The cables of a welding robot lie in an open trough along its lower arm. The trough must be closed against spatter and knocks, and opened for service.

Datum: the arm's lower joint axis, x across and z up the arm, in the flat face round the trough.
- M6 threads at x = −91 and 24 mm, each at z = 170, 390 and 586 mm.
- A 52 mm conduit runs inside along x = −34 mm, 6 mm behind the face. Below z = 186 mm it curves outward past the trough's end. Above z = 582 mm it leans inward, about 5 mm by z = 710 mm, and flexes as the arm's upper joint turns.
- A separate 17 mm cable runs up the outside. Rubber-lined clips hold it at (−30, 208) and (−28, 530); each clip's M6 screw lies 18.5 mm to the +x side, the upper one 6° downward.

400 a year.

A flat plate does this job, so I cut it by laser from 3 mm DC01 and paint it. There are no bends and no press tool. The steel stands up to spatter and carries the clips without stiffeners.

The outline is 448 mm high and up to 141 mm wide, and surrounds the six 6.6 mm screw holes. Both ends are cut back in the middle: 16 mm at the bottom, where the conduit swings outward, and 8 mm at the top, as spare room where it flexes.

Two 8.7 mm holes take self-clinching M6 nuts for the clips, because 3 mm of sheet holds too little thread. They lie at about (−11.5, 208) and (−9.6, 528). That is more than 22 mm beside the conduit's centreline, so its round side falls away behind the 4 mm high nuts.

The part in FreeCAD (millimetres):

```python
"""Arm cover. x is the brief's x, and y is the brief's z, up the arm. The face that lies on the arm is z = 0, and +z points outward."""

import math
import FreeCAD as App
import Part
from FreeCAD import Vector

SHEET = 3
CLEAR = {3: 3.4, 4: 4.5, 5: 5.5, 6: 6.6, 8: 9, 10: 11, 12: 13.5}


def polar(radius, angle, centre=(0, 0)):
    return Vector(centre[0] + radius * math.cos(math.radians(angle)), centre[1] + radius * math.sin(math.radians(angle)), 0)


def clip_reach(d):
    """From the middle of a P-clip's bundle to its screw."""
    return d / 2 + 10


def clip_screws(clips, d):
    return [polar(clip_reach(d), turn, centre) for centre, turn in clips]


LINE_D = 17
ARM_COVER_SPOTS = [(x, z) for z in (170, 390, 586) for x in (-91, 24)]
ARM_CLIPS = [((-30, 208), 0), ((-28, 530), -6)]  # P-clips: where the bundle lies, and the way to the screw
CLINCH_HOLE = 8.7  # for an M6 self-clinching nut
ARM_COVER = [(-94, 162, 10), (-58, 156, -12), (-10, 156, -12), (22, 162, 10), (24, 390, 10), (22, 590, 10), (-10, 604, -12), (-58, 604, -12), (-94, 590, 10), (-97, 390, 10)]
HOLES = [(ARM_COVER_SPOTS, CLEAR[6]), (clip_screws(ARM_CLIPS, LINE_D), CLINCH_HOLE)]  # (spots, diameter)

# The edge runs anticlockwise round the circles (u, v, r); a negative r is a hollow corner.
pairs = list(zip(ARM_COVER, ARM_COVER[1:] + ARM_COVER[:1]))
normals = [math.degrees(math.atan2(b[1] - a[1], b[0] - a[0]) - math.acos((a[2] - b[2]) / math.dist(a[:2], b[:2]))) for a, b in pairs]
edges = []
for k, (a, b) in enumerate(pairs):
    come, go = normals[k - 1], normals[k]
    sweep = (go - come) % 360 if a[2] > 0 else -((come - go) % 360)
    edges.append(Part.Arc(polar(a[2], come, a), polar(a[2], come + sweep / 2, a), polar(a[2], go, a)).toShape())
    edges.append(Part.LineSegment(polar(a[2], go, a), polar(b[2], go, b)).toShape())

plate = Part.Face(Part.Wire(edges)).extrude(Vector(0, 0, SHEET))
drills = [Part.makeCylinder(d / 2, SHEET + 2, Vector(spot[0], spot[1], -1)) for spots, d in HOLES for spot in spots]

result = plate.cut(drills)
Part.show(result)
```
